A pump's motor stands on an iron stool with two legs, and a coupling turns between them. Each of the two open sides needs a guard. Heights count from the underside of the stool's flange, x and y from the pump's axis.

- Coupling: 44 mm across, 18 to 72 mm high, 3,420 rpm.
- Legs: flat sides at x = 21 mm, from y = 25 to 36 mm and from -25 to -36 mm. Each has an M4 thread at y = ±30 mm, 53 mm high.
- Opening: from the flange's top at 6 mm to the motor plate at 68 mm.
- Motor bolts: heads 10 mm across at x = 30, y = ±30 mm, hanging down to 62 mm. The guard must come off sideways past them.
- A 12 mm test finger must not reach the coupling, and removal must need a tool.
- Coolant splashes the guard.
- Make 20,000 a year.

Stainless sheet, 1.2 mm thick, needs no paint where coolant splashes. At 20,000 a year the guard is stamped and bent from one blank.

Its middle is an arc of 32 mm inside radius about the pump's axis, 10 mm clear of the coupling. At each end a flat tab laps the side of a leg and takes one M4 screw, so the guard comes off only with a tool. The bends between arc and tabs have an inside radius of 1.2 mm, one thickness, so that the sheet does not crack.

The guard is 56.5 mm high and stands from 9.5 to 66 mm. That leaves about 3.5 mm below and 2 mm above, too little for the 12 mm finger.

The top 6 mm of both tabs is cut away. They then end at 60 mm and slide out under the motor bolts, whose heads hang down to 62 mm. The opening left there is 8 mm high, which still stops the finger.

The part in OpenSCAD (millimetres):

```openscad
// Side guard. z = 0 is its lower edge, 9.5 mm (GUARD_Z) above the underside of the stool's flange.

$fn = 180;

LEG_W = 42;
LEG_OUT = 36;
GUARD_R = 32;
GUARD_T = 1.2;
GUARD_Z = 9.5;
GUARD_H = 56.5;
GUARD_ARC = 45;
GUARD_SCREW = [30, 53];
GUARD_NOTCH = [0.7, 6];
eps = 0.01;

function polar(r, angle) = [r * cos(angle), r * sin(angle)];

function arc(centre, r, from, to) =
    let (n = ceil(abs(to - from) / 360 * $fn))
    [for (i = [0:n]) centre + polar(r, from + (to - from) * i / n)];

// From a tab on the rear leg, round the coupling, to a tab on the front leg;
// t is the distance from the inner face of the sheet.
function guard_line(t) =
    let (
        edge = (GUARD_R - LEG_W / 2 * cos(GUARD_ARC)) / sin(GUARD_ARC),
        bend = 2 * GUARD_T,
        x = LEG_W / 2 + bend,
        y = edge + bend * tan(GUARD_ARC / 2)
    )
    concat(
        [[LEG_W / 2 + t, LEG_OUT]],
        arc([x, y], bend - t, 180, 180 + GUARD_ARC),
        arc([0, 0], GUARD_R + t, GUARD_ARC, -GUARD_ARC),
        arc([x, -y], bend - t, 180 - GUARD_ARC, 180),
        [[LEG_W / 2 + t, -LEG_OUT]]
    );

module sheet() {
    inner = guard_line(0);
    outer = guard_line(GUARD_T);
    polygon(concat(inner, [for (i = [len(outer) - 1:-1:0]) outer[i]]));
}

module guard() {
    difference() {
        linear_extrude(GUARD_H) sheet();

        // the tabs pass under the motor bolts
        for (side = [0, 1])
            mirror([0, side, 0])
                rotate(GUARD_ARC)
                    translate([GUARD_R - 15, GUARD_NOTCH[0], GUARD_H - GUARD_NOTCH[1]])
                        cube([30, 20, GUARD_NOTCH[1] + eps]);

        for (s = [1, -1])
            translate([LEG_W / 2 - eps, s * GUARD_SCREW[0], GUARD_SCREW[1] - GUARD_Z])
                rotate([0, 90, 0])
                    cylinder(d = 4.5, h = GUARD_T + 2 * eps);
    }
}

guard();
```
